Bellows protect the drive on the front of a 600 mm beam, and their lower edge needs a guard against chips and hands. Take the beam's middle, its lower edge and its front edge as datum. The bellows stand 4 to 16 mm in front of the beam, with their lower edge 7 mm above the beam's. A carriage plate passes behind and through the same band, 10 to 22 mm in front, no lower than 11 mm above the beam's edge. End plates close the beam at 300 mm either way. Two columns meet the underside from 203 to 233 mm either side of the middle and stand 2 mm in front of the beam. M3 threads are in the underside, 8 mm behind the front edge, at ±120 and ±250 mm. 150 a year; the deburring drum takes 300 mm.

An angle of 1.5 mm DC01, laser cut and bent once, does this. One leg lies under the beam and the other rises in front of the bellows.

- The lower leg is 35 mm deep: 17 mm on the beam for the screws and 18 mm forward.
- The lip's inner face is 0.5 mm in front of the bellows. It ends 7.5 mm above the beam's edge, so it laps the cloth by 0.5 mm and clears the carriage plate by 3.5 mm.
- At 599 mm it leaves 0.5 mm to each end plate.
- Two notches 32 mm wide give each column 1 mm all round. 15 mm of the leg remains in front of them, so the strip stays in one piece.
- It is too long for the drum, so the exposed edges get a 0.3 mm break by hand before coating.

The model, in build123d:

```python
"""Lower strip. x runs along the beam from its middle, y down from its lower edge, z forward; the beam's front edge is at z = 40."""

import collections
import math
from build123d import *

Y = Vector(0, 1, 0)
Z = Vector(0, 0, 1)


def grid(xs, ys, zs):
    return [Vector(x, y, z) for x in xs for y in ys for z in zs]


def both(size, middle=0):
    return middle - size, middle + size


SHEET = 1.5
EDGE_BREAK = 0.3  # on sheets that hands meet and that are too large for the tumbler
CLEAR = {3: 3.4, 4: 4.5, 5: 5.5, 6: 6.6, 8: 9, 10: 11, 12: 13.5}
COLUMN_X = 203
COLUMN_T = 30
BEAM_L = 600
BEAM_FRONT, STRIP_REAR, STRIP_LIP = 58, 23, 9  # the strip's front and rear in z, and its lip's height outside
STRIP_PLAY = 0.5  # to each end plate
STRIP_SCREWS = grid((-250, -120, 120, 250), [0], [32])


def blocks(spots, size, mode=Mode.ADD):
    with Locations(*spots):
        Box(*size, mode=mode)


def rods(d, spots, way, length, mode=Mode.ADD):
    with Locations(*[Plane(p, z_dir=way).location for p in spots]):
        Cylinder(d / 2, length, align=(Align.CENTER, Align.CENTER, Align.MIN), mode=mode)


def drill(d, spots, way, depth):
    rods(d, spots, way, depth, Mode.SUBTRACT)


def outline(plane, corners):
    """A sketch through corners (x, y) or (x, y, radius)."""
    with BuildSketch(plane) as sketch:
        Polygon(*[c[:2] for c in corners], align=None)
        for r in {c[2] for c in corners if len(c) > 2}:
            fillet([sketch.vertices().sort_by_distance((*c[:2], 0))[0] for c in corners if c[2:] == (r,)], r)
    return sketch.sketch


def legs(points):
    """Along each leg of a line, and to its left."""
    ways = [(Vector(*b[:2]) - Vector(*a[:2])).normalized() for a, b in zip(points, points[1:])]
    return ways, [Z.cross(way) for way in ways]


def section(plane, points, t):
    """Bent sheet seen on edge: one skin runs through the points, the metal lies to their left. The inside radius is t, or a point's third number."""
    ways, lefts = legs(points)
    near, far = [points[0]], [tuple(Vector(*points[0]) + lefts[0] * t)[:2]]
    for k, point in enumerate(points[1:-1]):
        r, inward = (*point[2:], t)[0], ways[k].cross(ways[k + 1]).Z > 0
        mitre = (lefts[k] + lefts[k + 1]) * (t / (1 + lefts[k].dot(lefts[k + 1])))
        near.append((*point[:2], r + t * inward))
        far.append((*tuple(Vector(*point[:2]) + mitre)[:2], r + t * (not inward)))
    return outline(plane, [*near, points[-1], tuple(Vector(*points[-1]) + lefts[-1] * t)[:2], *far[::-1]])


def bent(plane, points, t, span):
    """That section, from one end of span to the other along the plane's normal."""
    extrude(section(plane.offset(span[0]), points, t), span[1] - span[0], plane.z_dir)


def break_edges(sheet, t, size, where=None):
    """Chamfers a sheet's cut faces against both skins: those asked for, or all but the short ends in a folded corner. With size 0 it stays as the laser leaves it."""
    if size:
        meeting = collections.Counter(vertex for edge in sheet.edges() for vertex in edge.vertices())
        cuts = sheet.faces().filter_by(lambda face: any(math.isclose(edge.length, t, abs_tol=0.01) for edge in face.edges()))
        chosen = cuts.filter_by(where or (lambda face: face.area > 60 * t or all(meeting[vertex] < 4 for vertex in face.vertices())))
        on_skins = set((sheet.faces() - cuts).edges())
        chamfer([edge for edge in chosen.edges() if edge in on_skins], size)


SIDE = Plane.YZ


def beam_strip():
    bent(SIDE, [(SHEET, STRIP_REAR), (SHEET, BEAM_FRONT), (SHEET - STRIP_LIP, BEAM_FRONT)], SHEET, both(BEAM_L / 2 - STRIP_PLAY))


edge = EDGE_BREAK

with BuildPart() as strip:
    beam_strip()
    blocks(grid(both(COLUMN_X + COLUMN_T / 2), [0], [STRIP_REAR]), (COLUMN_T + 2, 4 * SHEET, 40), Mode.SUBTRACT)
    break_edges(strip, SHEET, edge)
    drill(CLEAR[3], STRIP_SCREWS, Y, SHEET)

result = strip.part
```
